Dust and splashes must stay out of a robot joint, to IP54, where a plastic cover meets its cast housing. Design the seal between them.

On the joint's axis, z counts from the moving seam and x points to the branch. The housing is round, with radius 79 mm at z = 70, 78 mm at z = 125, 73.5 mm at z = 165 and 59 mm at z = 200, in a smooth curve. The joint plane is z = 143 + 0.384x, tipped by 21°. The housing's rim is about 5 mm wide and the cover's 2.6 mm, both flush outside. With the cover screwed down at four places clear of the rim, 1.0 mm remains between them.

The cover is plastic and must not bow between its screws. It comes off for service. Yearly need: 1,200.

With only four screws and a plastic rim, the seal has to close at low pressure. I choose soft closed-cell foam, 1.5 mm thick when free. The 1.0 mm gap squeezes it by a third, which also takes up small errors in casting and moulding.

The tipped plane cuts the round housing in an egg-shaped outline, about 161 by 154 mm. The gasket follows that curve 0.2 mm inside the visible edge, so that it doesn't stand out past the skin. In the 1.0 mm gap it still shows as a thin line. It is 3.1 mm wide at the branch and 3.5 mm across from it: more than the cover's 2.6 mm rim, and still within the housing's 5 mm.

The piece is flat and of one thickness, so a steel-rule die cuts it from sheet in one stroke. It has no holes, because the cover's screws lie outside its path. Nothing in its shape holds it either, so I choose foam with a self-adhesive back, 1.5 mm thick in all. It is stuck to the housing's rim, wiped clean of grease, which backs its full width as the cover's rim would not. There it stays when the cover comes off.

CAD program (CadQuery, mm):

```python
"""Large cap gasket, lying flat on z = 0.

The origin is where the joint's axis meets the joint plane; x runs up that plane, toward the branch.
The face on z = 0 is self-adhesive, and sticks to the housing's rim.
"""

import math
import cadquery as cq

LARGE_SKIN = dict(rows=((20, 77), (70, 79), (125, 78), (165, 73.5), (200, 59), (230, 36)), split=143, slant=21)
GASKET_FREE = 1.5
GASKET_WIDTH = 3.2


def slope(degrees):
    return math.tan(math.radians(degrees))


def meridian(skin):
    """A barrel's outline as (radius, z)."""
    return cq.Edge.makeSpline([cq.Vector(r, z) for z, r in skin["rows"]])


def radius_at(line, z):
    low, high = 0, 1
    for _ in range(22):
        middle = (low + high) / 2
        low, high = (middle, high) if line.positionAt(middle).y < z else (low, middle)
    return line.positionAt(low).x


def gasket_outline(skin, inset, count=36):
    """Points round the cap's seam, in its own plane."""
    points, line = [], meridian(skin)
    split, slant = skin["split"], skin["slant"]
    for k in range(count):
        c, s, z = math.cos(math.tau * k / count), math.sin(math.tau * k / count), split
        for _ in range(4):
            r = radius_at(line, z) - inset
            z = split + slope(slant) * r * c
        points.append((r * c / math.cos(math.radians(slant)), r * s))
    return points


def make_gasket(skin):
    return (
        cq.Workplane("XY")
        .spline(gasket_outline(skin, 0.2), periodic=True, makeWire=True)
        .spline(gasket_outline(skin, 0.2 + GASKET_WIDTH), periodic=True, makeWire=True)
        .extrude(GASKET_FREE)
    )


result = make_gasket(LARGE_SKIN)
```
